Two bearings at the nose of a 24,000 rpm router spindle are clamped on the shaft by a nut that must also keep dust out. Measured downward from the lower bearing's inner ring, whose face is 32 mm across, the shaft has an M25 x 1.5 thread from 2.5 to 11 mm. A fixed nose cover surrounds the nut with a 32.6 mm bore, which opens at 6.7 mm into a recess 44.6 mm across; the cover ends at 11.5 mm and is already fitted when the nut goes on, so only the nut's lower face can be reached. The cutter takes up to 500 N sideways, and 300 nuts are needed a year.

Clamping and sealing share one turned piece. The hub is 32 mm across, like the ring's face that it presses on. A flange 44 mm across and 4.5 mm thick fills the cover's recess. Hub, flange back and rim each run 0.3 mm from the cover, which makes a labyrinth of three gaps with nothing that rubs. At the rim the speed is π × 0.044 × 400 = 55 m/s, so dust is flung off.

The nut is 11.5 mm long, flush with the cover, and hides the whole thread. Two 4 mm holes, 3 mm deep on a 35 mm circle, take a pin spanner from below. The thread is set with threadlocker, since braking the spindle tends to unscrew the nut.

A skewed face would bend the shaft, so bearing face, hub, flange and thread are turned in one chucking. Free-cutting steel suits that and is strong enough for the clamping load. The nut is blackened.

CAD program (build123d, mm):

```python
"""Front locknut. It covers the shaft's thread. Its flange slings dust off, and with the nose cover it makes a labyrinth of three narrow gaps.

It is drawn upside down: z = 0 is the face on the bearing's inner ring, and +z points down in the spindle."""

from math import cos, dist, radians, sin
from build123d import *

DOWN = (Align.CENTER, Align.CENTER, Align.MAX)


def circle(diameter, angles):
    return [(diameter / 2 * cos(radians(a)), diameter / 2 * sin(radians(a))) for a in angles]


NOSE_T = 8.5
FRONT_BEARING_Z = 3
ER_THREAD = (25, 1.5)
SLINGER_HUB = 32
SLINGER_D = 44
SLINGER_T = 4.5
SPANNER_HOLES = circle(35, (0, 180))
SPANNER_HOLE = (4, 3)
SLINGER_L = FRONT_BEARING_Z + NOSE_T
SLINGER_OUTER = [(SLINGER_HUB, 0, 0.3), (SLINGER_HUB, SLINGER_L - SLINGER_T), (SLINGER_D, SLINGER_L - SLINGER_T, 0.3), (SLINGER_D, SLINGER_L, 0.3)]


def seats(normal, level, spots):
    """Places on the face at `level` that looks along `normal`; a spot holds the other two of x, y, z."""
    k = "XYZ".index(normal[1])
    way = [float(normal[0] + "1") * (i == k) for i in range(3)]
    return [Plane(origin=(*spot[:k], level, *spot[k:]), z_dir=way).location for spot in spots]


def on(normal, level, spots):
    return Locations(*seats(normal, level, spots))


def bore(diameter, depth):
    Cylinder(diameter / 2, depth, align=DOWN, mode=Mode.SUBTRACT)


def outline(points):
    """A face through corners (u, v), or (u, v, radius) where they are rounded."""
    if sum(a[0] * b[1] - a[1] * b[0] for a, b in zip(points, [*points[1:], points[0]])) < 0:
        points = points[::-1]
    with BuildSketch() as shape:
        Polygon(*(p[:2] for p in points), align=None)
        for p in points:
            if len(p) > 2:
                fillet(shape.vertices().sort_by_distance((*p[:2], 0))[0], p[2])
    return shape.sketch


def chamfered(outer, inner):
    """The points (diameter, z) of a turned piece's outside and inside; a corner's third number is its chamfer."""
    inner = inner or [(0, outer[0][1]), (0, outer[-1][1])]
    ring = [(d / 2, z, *c) for d, z, *c in (*outer, *inner[::-1])]
    corners = []
    for before, (r, z, *c), after in zip([ring[-1], *ring], ring, [*ring[1:], ring[0]]):
        shares = [(p, c[0] / dist(p[:2], (r, z))) for p in (before, after)] if c else [(after, 0)]
        corners.append([(2 * (r + (p[0] - r) * s), z + (p[1] - z) * s) for p, s in shares])
    return sum(corners[: len(outer)], []), sum(corners[len(outer) :], [])[::-1]


def half_section(outer, inner=()):
    """The sketch that a turned piece is revolved from."""
    outside, inside = chamfered(outer, inner)
    return Plane.XZ * outline([(d / 2, z) for d, z in (*outside, *inside[::-1])])


with BuildPart() as nut:
    revolve(half_section(SLINGER_OUTER, [(ER_THREAD[0], 0), (ER_THREAD[0], SLINGER_L)]), Axis.Z)
    with on("+Z", SLINGER_L, SPANNER_HOLES):
        bore(*SPANNER_HOLE)

result = nut.part
```
